At the front of a tracked robot each track runs round a free-turning wheel made of two equal discs. Please design the disc; 16,000 are needed yearly.

Dimensions are from the wheel's axis. The track's pins should run at a radius of 19.85 mm, and its knuckles, 1.75 mm in radius, roll on the rim. Horns on the track pass between the discs, whose inner faces are 17 mm apart, and sweep in to 13.7 mm radius.

Each disc holds one flanged ball bearing: bore 5, outside diameter 8, width 2.5 mm including a flange of 9.2 x 0.6 mm. Both bearings run on one 4.97 mm journal and must end up in line, though pupils screw the wheel together. Three M3 hexagon standoffs, 5.5 mm across flats, join the discs.

The wheel carries up to 34 N from track and weight together, plus side thrust in turns.

Nothing is driven here, so the rim is plain. Its radius is 18.05 mm: 19.85 less the knuckle's 1.75, with 0.05 mm to spare.

I stamp the disc from 1.9 mm 5052-H32 strip. Behind its flange the bearing is also 1.9 mm wide, so it fills the sheet exactly. The flange lies on the outer face, where side thrust pushes the bearing home and never out.

A punched hole is too rough for a press fit. The seat is therefore punched small, reamed to 7.99 mm and chamfered on the side where the bearing enters.

The three screw holes lie at 9.5 mm radius, which keeps the standoffs' corners about 1 mm inside the horns. They are 3.4 mm wide for M3 screws. The discs can then shift until the axle has passed through both bearings, and the screws are tightened only after that. The axle so centres both bearings, provided each hole lies within 0.2 mm of its place from the seat. It can't square them: the tightened discs lie against the standoffs' ends, so a wheel's three standoffs must be equally long and are taken from one batch.

The model, in FreeCAD:

```python
"""Idler disc."""

import math
import FreeCAD as App
import Part
from FreeCAD import Vector

SHEET = 1.9  # the stock gauge nearest to 2
EDGE_BREAK = 0.3
PITCH = 9.5  # from pin to pin in a pulled track, where each pin bears on the far side of its eye
KNUCKLE_R = 1.75
TEETH = 13
PITCH_R = PITCH / 2 / math.sin(math.pi / TEETH)
IDLER_R = round(PITCH_R - KNUCKLE_R - 0.05, 2)
WHEEL_BOLT_R = 9.5
WHEEL_TURN = 180  # where a wheel's first screw stands
IDLER_HOLE = 3.4  # room for the discs to centre on the axle
BEARING_D = 8
BEARING_SEAT = BEARING_D - 0.01  # a light press; the flanges lie outside, so side thrust seats them


def polar(r, degrees):
    return r * math.cos(math.radians(degrees)), r * math.sin(math.radians(degrees))


WHEEL_BOLTS = [polar(WHEEL_BOLT_R, WHEEL_TURN + 120 * k) for k in range(3)]

disc = Part.makeCylinder(IDLER_R, SHEET)

# the bearing goes in from the chamfered side
disc = disc.cut(Part.makeCylinder(BEARING_SEAT / 2, SHEET + 2, Vector(0, 0, -1)))
sink_r = BEARING_D / 2 + EDGE_BREAK
disc = disc.cut(Part.makeCone(0, sink_r, sink_r, Vector(0, 0, SHEET - sink_r)))

for x, y in WHEEL_BOLTS:
    disc = disc.cut(Part.makeCylinder(IDLER_HOLE / 2, SHEET + 2, Vector(x, y, -1)))

result = disc
Part.show(result)
```
